- Carries hung tools on the side of a mobile workbench, set back from the outline.
- Datum: x = 0 at the left post's face, y = 0 at the panel's front, positive inwards, z = 0 on the cabinet floor.
- The post's face runs from y = -42 to 1.2. A partition stands at x = 412. Both are 1.2 mm sheet.
- The worktop's underside is at z = 770. A rail's flange, 1.2 mm thick, lies just under it from y = -42 to -8.
- A drawer's side wall stands at y = 32.8; hook tails need the space in front of it.
- Hooks fit 9 mm square holes at 38 mm pitch. Rows start at z = 43, in line with the neighbouring walls.
- 20 kg of tools, oil, knocks.
- 1,500 a year.

Most of the work here is in the holes, so I punch the panel on a turret: 9 columns by 18 rows, 162 hits with one square tool. The sheet is 1.2 mm DC01, folded and powder coated. If all 20 kg hung on one hole edge, 196 N on 9 x 1.2 mm would be 18 MPa.

The panel fills the 412 mm between post and partition. A 16 mm flange at each side lies against them for spot welds. The flanges point forwards, so the back is flat and hook tails have 31.6 mm before the drawer's side wall.

The sheet stands on the floor and reaches the worktop, 770 mm up. The flanges would run into the rail there, so their front part is cut 3 mm lower.

The part in FreeCAD (millimetres):

```python
"""Tool panel."""

import FreeCAD as App
import Part
from FreeCAD import Vector

L = 1135
SILL = 198
TOP = 968
HIGH = TOP - SILL
T = 1.2
LAP = 16
RELIEF = 3  # a notch reaches this far past a flange's outside
POST = 41
RECESS = 42
PARTITION_X = 453
RAIL_TOP = 34
SQUARE, PITCH, ROWS, ROW_Z = 9, 38, 18, 241
PANEL_COLUMNS = 9
PANEL_X = 90


def perforation(first, low, columns):
    """A tool wall's square holes, from its first column and lowest row."""
    return Part.makeCompound([
        Part.makeBox(
            SQUARE, 4 * T, SQUARE,
            Vector(first + i * PITCH - SQUARE / 2, -2 * T, low + j * PITCH - SQUARE / 2),
        )
        for i in range(columns)
        for j in range(ROWS)
    ])


def rounded_box(x, length, depth, radius):
    """A full-height box with its two upright edges at the back rounded."""
    box = Part.makeBox(length, depth, HIGH, Vector(x, T - LAP, 0))
    edges = [
        e for e in box.Edges
        if e.BoundBox.ZLength > HIGH / 2 and e.CenterOfMass.y > -T
    ]
    return box.makeFillet(radius, edges)


width = PARTITION_X - POST

inside = rounded_box(T, width - 2 * T, LAP - T, T)
panel = rounded_box(0, width, LAP, 2 * T).cut(inside)

# room for the top rail
notch = Part.makeBox(
    2 * L, LAP, 2 * RELIEF,
    Vector(-L, RAIL_TOP + T - RECESS - LAP, HIGH - RELIEF),
)
panel = panel.cut(notch)

panel = panel.cut(perforation(PANEL_X - POST, ROW_Z - SILL, PANEL_COLUMNS))

result = panel
Part.show(result)
```
